A humanoid's leg hangs from this link: its top is turned by the yaw drive, and it holds the pitch drive's output. Origin: the pitch axis in the leg's middle plane; x forward, y up, z outward.

- Yaw output: faces down at y = 106, centred on x = z = 0.
- Pitch output: faces inward at z = 26, centred on the origin.
- Both have a 24 mm pilot 2 high, a 5 mm dowel and four M6 on a 42 circle. The dowel lies along x on the yaw output and along y on the pitch output; the screws lie 60° to either side of that line, two at each end.
- The thigh swings from 40° back to 100° forward. Its skin leaves a slot from z = -11 to 11 for the link.
- A 6 mm harness runs down the inner side into the thigh and must stay below the skin's edge.
- The yaw screws go in from below, before the thigh is fitted.
- Peak torque 103 N m about each hip axis. 40 a year.

The skin's slot allows 22 mm, so the neck is 20 thick, and I make it 56 wide. It is milled from a block of 7075-T6, because both output faces must stay square to each other.

A 9 mm pocket in each side leaves two rails of 7 × 20 joined by a 2 mm web. In sideways bending, 103 N m over 2 × 7 × 20² / 6 = 933 mm³ gives 110 MPa.

The inner pocket also houses the harness, 6 mm in a depth of 9. Two pairs of 3.4 mm holes in the web take its ties, and a 16 mm channel leads it on toward the pitch axis.

At the bottom a 56 mm hub reaches out to z = 26. It is hollowed to 45 mm, leaving 11 mm under the pitch screws. The hub would block the two outer yaw screws, so two 6.6 mm holes run through it for the driver.

CAD program (CadQuery, mm):

```python
"""Hip link. From the yaw output down to the pitch output; x forward, y up, z outward."""

from math import cos, radians, sin
import cadquery as cq

HIP_DROP = 140  # roll axis to pitch axis
LEAD_IN = 0.4
CLEAR = {2: 2.4, 2.5: 2.9, 3: 3.4, 4: 4.5, 5: 5.5, 6: 6.6, 8: 9}
HEAD = {2: 3.8, 2.5: 4.5, 3: 5.5, 4: 7, 5: 8.5, 6: 10, 8: 13}  # ISO 4762
OUTPUT_SCREWS = (60, 120, 240, 300)
OUTPUT_DOWELS = (0, 180)
PILOT_H = 2
TIE_HOLE = 3.4
TIE_PITCH = 9.3

# the large drive's output
RISE, PILOT, OUTPUT_PCD, OUTPUT_SCREW, DOWEL = 8, 24, 42, 6, 5
DRIVE_FACE = RISE + 1

YAW_Z = -25  # the yaw drive's mounting face
LINK_W, LINK_WEB, LINK_FLANGE, LINK_POCKET, LINK_HOLLOW = 56, 20, 9, 9, 45
LINK_TOP = HIP_DROP + YAW_Z - DRIVE_FACE  # over the pitch axis
LINK_TIES, LINK_CHANNEL = (62, 48), 16  # the harness is tied to the inner pocket's floor under the shell's edge, and runs on through a channel
THIGH_GAP = 27  # each plate from the leg's middle plane
THIGH_FACE = THIGH_GAP + RISE


def circle_of(pcd, angles, turn=0):
    return [(pcd / 2 * cos(radians(a + turn)), pcd / 2 * sin(radians(a + turn))) for a in angles]


def drilled(plane, origin, spots, d, depth):
    """Drills to cut away, from the origin along the plane's normal."""
    return cq.Workplane(plane, origin=origin).pushPoints(spots).circle(d / 2).extrude(depth)


CENTRE = [(0, 0)]
r, hub, web = LINK_W / 2, THIGH_FACE - DRIVE_FACE, LINK_WEB / 2

link = (
    cq.Workplane("XY", origin=(0, 0, -web))
    .moveTo(-r, 0)
    .threePointArc((0, -r), (r, 0))
    .lineTo(r, LINK_TOP - LINK_FLANGE)
    .lineTo(-r, LINK_TOP - LINK_FLANGE)
    .close()
    .extrude(LINK_WEB)
)
link = link.union(cq.Workplane("XY").circle(r).extrude(hub))
flange = (
    cq.Workplane("XZ", origin=(0, LINK_TOP, 0))
    .rect(LINK_W, LINK_W - 4)
    .extrude(LINK_FLANGE)
    .edges("|Y")
    .fillet(12)
)
link = link.union(flange)

# the inner pocket and its channel
y0, y1 = 30, LINK_TOP - 18
channel = cq.Workplane("XY", origin=(0, 0, -web)).center(0, 20).rect(LINK_CHANNEL, 40).extrude(LINK_POCKET)
inner_pocket = (
    cq.Workplane("XY", origin=(0, 0, -web))
    .center(0, (y0 + y1) / 2)
    .rect(LINK_W - 14, y1 - y0)
    .extrude(LINK_POCKET)
    .edges("|Z")
    .fillet(7)
    .union(channel)
    .edges("|Z")
    .edges(cq.selectors.BoxSelector((-LINK_CHANNEL / 2 - 1, y0 - 1, -web - 1), (LINK_CHANNEL / 2 + 1, y0 + 1, 0)))
    .fillet(3)
)
link = link.cut(inner_pocket)

# the outer pocket
y0, y1 = 32, LINK_TOP - 22
outer_pocket = (
    cq.Workplane("XY", origin=(0, 0, web - LINK_POCKET))
    .center(0, (y0 + y1) / 2)
    .rect(LINK_W - 14, y1 - y0)
    .extrude(LINK_POCKET)
    .edges("|Z")
    .fillet(7)
)
link = link.cut(outer_pocket)

sunk = hub + web - 11
link = link.cut(drilled("XY", (0, 0, -web), CENTRE, LINK_HOLLOW, sunk))
link = link.cut(drilled("XY", (0, 0, hub - 11), CENTRE, PILOT - 4, 11))
ties = [(x, y) for y in LINK_TIES for x in (-TIE_PITCH / 2, TIE_PITCH / 2)]
link = link.cut(drilled("XY", (0, 0, LINK_POCKET - web), ties, TIE_HOLE, LINK_WEB - 2 * LINK_POCKET))

# a pilot's seat with its lead-in
pilot = (
    cq.Workplane("XZ")
    .polyline([
        (0, 0),
        (PILOT / 2 + LEAD_IN, 0),
        (PILOT / 2, -LEAD_IN),
        (PILOT / 2, -PILOT_H - 0.5),
        (0, -PILOT_H - 0.5),
    ])
    .close()
    .revolve(360, (0, 0, 0), (0, 1, 0))
)

# the pitch output
screws = circle_of(OUTPUT_PCD, OUTPUT_SCREWS, turn=90)
dowels = circle_of(OUTPUT_PCD, OUTPUT_DOWELS, turn=90)
link = link.cut(pilot.translate((0, 0, hub)))
link = link.cut(drilled("XY", (0, 0, hub - DOWEL - 1), dowels, DOWEL, DOWEL + 1))
link = link.cut(drilled("XY", (0, 0, -web), screws, HEAD[OUTPUT_SCREW] + 0.5, sunk))
link = link.cut(drilled("XY", (0, 0, -web), screws, CLEAR[OUTPUT_SCREW], hub + web))

# the yaw output
screws = circle_of(OUTPUT_PCD, OUTPUT_SCREWS)
dowels = circle_of(OUTPUT_PCD, OUTPUT_DOWELS)
link = link.cut(pilot.rotate((0, 0, 0), (1, 0, 0), -90).translate((0, LINK_TOP, 0)))
link = link.cut(drilled("XZ", (0, LINK_TOP, 0), dowels, DOWEL, DOWEL + 1))
link = link.cut(drilled("XZ", (0, LINK_TOP, 0), screws, CLEAR[OUTPUT_SCREW], LINK_FLANGE))
# the driver reaches the outer yaw screws through the hub
link = link.cut(drilled("XZ", (0, r, 0), [p for p in screws if p[1] > 0], CLEAR[6], LINK_W))

result = link
```
